Tread for the driven wheel of a 12.3 kg robotic mower. Datum: wheel axis, with z outward from the middle of the tread.

- Hub, in PP-GF30: rim radius 99 mm at z −20, tapering by 1 degree to z 12.5, where its flat outer face lies. On it stand 22 keys, 3 mm wide, out to radius 102, from z −20 to 10.5.
- A trim ring of 93 mm radius stands on the hub's outer face; leave 0.6 mm round it.
- The axle runs 114 mm above the ground.
- Torque: 4.5 N m rated, 9 N m peak, both ways. In the worst case one wheel carries the whole mower.
- Wet grass on slopes of 20 degrees, soil, paving, sun.
- 100,000 a year.

Grip on wet grass needs lugs that dig in, and the tread must never creep on its hub. I mould it in TPE straight over the rim, so it fills the space round the keys. At 9 N m the 22 keys share about 90 N, or 4 N each.

The keys lock the tread only against turning. Inward the lip holds it, but rim and keys taper outward, so that way only the moulded bond keeps it on. The TPE must therefore be an SEBS-based grade made to bond to polypropylene. If one wheel carries the whole mower, 121 N, and the ground pushes sideways with as much, the soft band passes it on mainly under the broad lug that stands on the ground. On that lug's share of the rim, 28 × 32.5 mm, the bond sees about 0.13 MPa in shear, still little for TPE moulded onto polypropylene.

The band is about 5.5 mm thick over the rim. From it 22 broad lugs and 22 narrow paddles rise 9.5 mm, to the 114 mm radius. The broad ones carry the weight and the paddles bite between them. With 44 tips the pitch is 16.3 mm, so on paving the wheel drops only 16.3² / (8 × 114) = 0.3 mm between two tips.

Lugs and paddles are widest at z 0 and narrow to both sides. The mould halves part there and come off without slides. A lip on the outer side reaches down over the hub's face to radius 93.6, and so covers the rim's edge beside the trim ring.

The model, in CadQuery:

```python
"""Tyre."""

import math
import cadquery as cq

DRAFT = 1
BOSS_DRAFT = 0.6
AXLE_Z = 114
TYRE_R, RIM_R, TYRE_Z = 104.5, 99, (-22, 20)
LUGS = 22
RING_R = (66, 93)
WEB_Z = (9, 12.5)
GATE_ROOM = 0.6  # for the vestige of a gate


def tan(degrees):
    return math.tan(math.radians(degrees))


def turned(profile):
    """A revolved profile."""
    return cq.Workplane("XZ").polyline(profile).close().revolve(360, (0, 0), (0, 1))


def wheel_rim():
    """The hub's rim with the keys that lock the tyre."""
    low, high = TYRE_Z[0] + 2, WEB_Z[1]
    rim = turned([(0, low), (RIM_R, low), (RIM_R - (high - low) * tan(DRAFT), high), (0, high)])
    keys = (
        cq.Workplane("XY", origin=(0, 0, low))
        .polarArray(RIM_R + 0.5, 90, 360, LUGS)
        .rect(5, 3)
        .extrude(high - 2 - low, taper=BOSS_DRAFT)
    )
    return rim.union(keys)


def lug(sections):
    """One lug along +y, through sections (z, width at the root, width at the tip, radius of the tip)."""
    wires = [
        cq.Wire.makePolygon(
            [
                cq.Vector(-root / 2, TYRE_R - 2.5, z),
                cq.Vector(root / 2, TYRE_R - 2.5, z),
                cq.Vector(tip / 2, r, z),
                cq.Vector(-tip / 2, r, z),
            ],
            close=True,
        )
        for z, root, tip, r in sections
    ]
    return cq.Solid.makeLoft(wires, True)


def make_tyre():
    low, high = TYRE_Z
    tip = AXLE_Z - 0.04
    block = lug([(low + 12, 11.5, 7, tip - 0.5), (0, 13, 8, tip), (high - 3, 12, 7.2, tip - 0.4)])
    paddle = lug([(low + 2, 4, 3, tip - 0.5), (0, 9, 4, tip), (high - 5, 4, 3, tip - 0.4)])
    blocks = cq.Workplane("XY").polarArray(0, 0, 360, LUGS).eachpoint(lambda loc: block.moved(loc))
    paddles = cq.Workplane("XY").polarArray(0, 180 / LUGS, 360, LUGS).eachpoint(lambda loc: paddle.moved(loc))

    tyre = turned(
        [
            (RIM_R - 1.5, low + 2),
            (TYRE_R - 0.6, low + 2),
            (TYRE_R, 0),
            (TYRE_R - 0.4, high - 2.5),
            (TYRE_R - 5, high - 0.5),
            (RING_R[1] + GATE_ROOM + 0.1, high),
            (RING_R[1] + GATE_ROOM, WEB_Z[1]),
            (RIM_R - 1.5, WEB_Z[1]),
        ]
    )
    tyre = tyre.faces("<Z").edges(cq.selectors.RadiusNthSelector(-1)).fillet(1.2)
    return tyre.union(blocks).union(paddles).cut(wheel_rim())


result = make_tyre()
```
